- Pivot and detent face of a drone's folding front arm. The pin turns with the arm.
- Datum: hinge centre, z positive toward the arm.
- Arm: a socket from z 0.2 to z 7, 4.06 mm across with two flats 3.06 mm apart, and an M1.6 screw crossing square to the flats at z 3.4.
- Fixed housing: 4.1 mm bore from z -3.1 to -0.2, then a bore that widens from 7.3 mm to 7.44 mm at its open end, z -11.
- In the wide bore, a spring (5 mm long as fitted, seated at z -3.1) pushes a 1.2 mm thick cam away from the arm. The cam cannot turn. It has two opposite teeth, 0.7 mm high, with 8° flats and 30° flanks at 2.8 mm radius.
- The arm swings 163° between stops. At both ends the detent must still press it onto the stop.
- Load at the mouth: 500 N mm of bending, and 150 N sideways about 1 mm outside it.
- Outdoor use, greased. 1,000,000 a year.

The pin is shaft, second journal and counter-cam in one, so the detent cannot shift against the arm. Helical notches in a small hard face would be slow to mill a million times, so it is metal injection moulded in 420 stainless steel and hardened to 50 HRC.

The 7.3 mm head is 1.3 mm thick and carries two opposite notches. They lie 180° apart while the arm swings 163°, so at each end the teeth stop 8.5° short of the bottom and push on a flank.

The arm's end has two flats, 3 mm apart, which carry the turning moment. The tapped cross hole only keeps the arm on. At the mouth (500 + 150 x 1.1) / 4.85 mm³ is about 140 MPa, and the hollow part behind it sees about as much. Both are low for hardened steel.

A 2.5 mm hole, 9 mm deep from the head, keeps the walls more even for sintering. The gate sits on a small flat, 0.12 mm below the journal.

The model, in FreeCAD:

```python
"""Front pin."""

import math

import FreeCAD as App
import Part
from FreeCAD import Vector

GAP = 0.1
DRAFT = 1.0
GATE_FLAT = 0.12
PIN_D = 4
PIN_FLATS = 3
CAM_T = 1.2
CAM_BORE = 7.3
TOOTH_H, TOOTH_FLAT, RAMP, RAMP_R, OVER_CENTRE = 0.7, 8, 30, 2.8, 8.5  # hardened steel on both sides, in lithium grease
SPRING_L = 5
FRONT_FOLD = 163
FRONT_SPRING_SEAT = -3.1
ROOT_SCREW = 3.4


def tan(angle):
    return math.tan(math.radians(angle))


def polar(r, angle):
    return r * math.cos(math.radians(angle)), r * math.sin(math.radians(angle))


def block(x0, x1, y0, y1, z0, z1):
    return Part.makeBox(x1 - x0, y1 - y0, z1 - z0, Vector(x0, y0, z0))


RAMP_LEAD = math.radians(RAMP_R) * tan(RAMP)  # rise a degree
CAM_LIFT = OVER_CENTRE * RAMP_LEAD
CAM_STACK = CAM_LIFT + CAM_T + SPRING_L


def teeth(z, flat, bore, turn=0.0):
    """Two opposite teeth that hang from a face at z. Their flanks are helical, so they bear over their whole width."""
    def section(depth):
        half = flat / 2 + (TOOTH_H - depth) / RAMP_LEAD
        corners = [Vector(*polar(r, turn + a), z - depth) for r, a in ((1, -half), (7, -half), (7, half), (1, half))]
        return Part.makePolygon(corners + corners[:1])

    tooth = Part.makeLoft([section(-0.1), section(TOOTH_H)], True, True)
    tooth = tooth.cut(Part.makeCylinder(bore / 2, 2, Vector(0, 0, z - 1)))
    return [tooth, tooth.rotated(Vector(0, 0, 0), Vector(0, 0, 1), 180)]


def notches(z, fold):
    """At both ends of the fold the teeth stand on a flank, and press the arm on its stop."""
    return teeth(z, TOOTH_FLAT + 180 - fold - 2 * OVER_CENTRE, PIN_D + 0.16, 90)


FRONT_CAM_FACE = FRONT_SPRING_SEAT - CAM_STACK
PIN_HEAD = 1.3

# The head is the counter-cam, and runs in the housing as its second journal
foot = FRONT_CAM_FACE - PIN_HEAD
tip = 6.6
profile = [(0, foot), (CAM_BORE / 2, foot), (CAM_BORE / 2, FRONT_CAM_FACE), (PIN_D / 2, FRONT_CAM_FACE), (PIN_D / 2, tip), (0, tip), (0, foot)]
face = Part.Face(Part.makePolygon([Vector(0, r, z) for r, z in profile]))
pin = face.revolve(Vector(0, 0, 0), Vector(0, 0, 1), 360)

# Flats of the shank
pin = pin.cut([
    block(-PIN_D, PIN_D, PIN_FLATS / 2, PIN_D, GAP, tip + 1),
    block(-PIN_D, PIN_D, -PIN_D, -PIN_FLATS / 2, GAP, tip + 1),
])
pin = pin.makeChamfer(0.3, [e for e in pin.Edges if e.CenterOfMass.z > tip - 0.01])

for notch in notches(FRONT_CAM_FACE, FRONT_FOLD):
    pin = pin.cut(notch)
pin = pin.cut(Part.makeCone(2.5 / 2, 2.5 / 2 - 9 * tan(DRAFT), 9, Vector(0, 0, foot)))
pin = pin.cut(block(CAM_BORE / 2 - GATE_FLAT, CAM_BORE, -3, 3, foot - 1, foot + 2))
pin = pin.cut(Part.makeCylinder(0.8, 2 * PIN_D, Vector(0, -PIN_D, ROOT_SCREW), Vector(0, 1, 0)))

result = pin.removeSplitter()
Part.show(result)
```
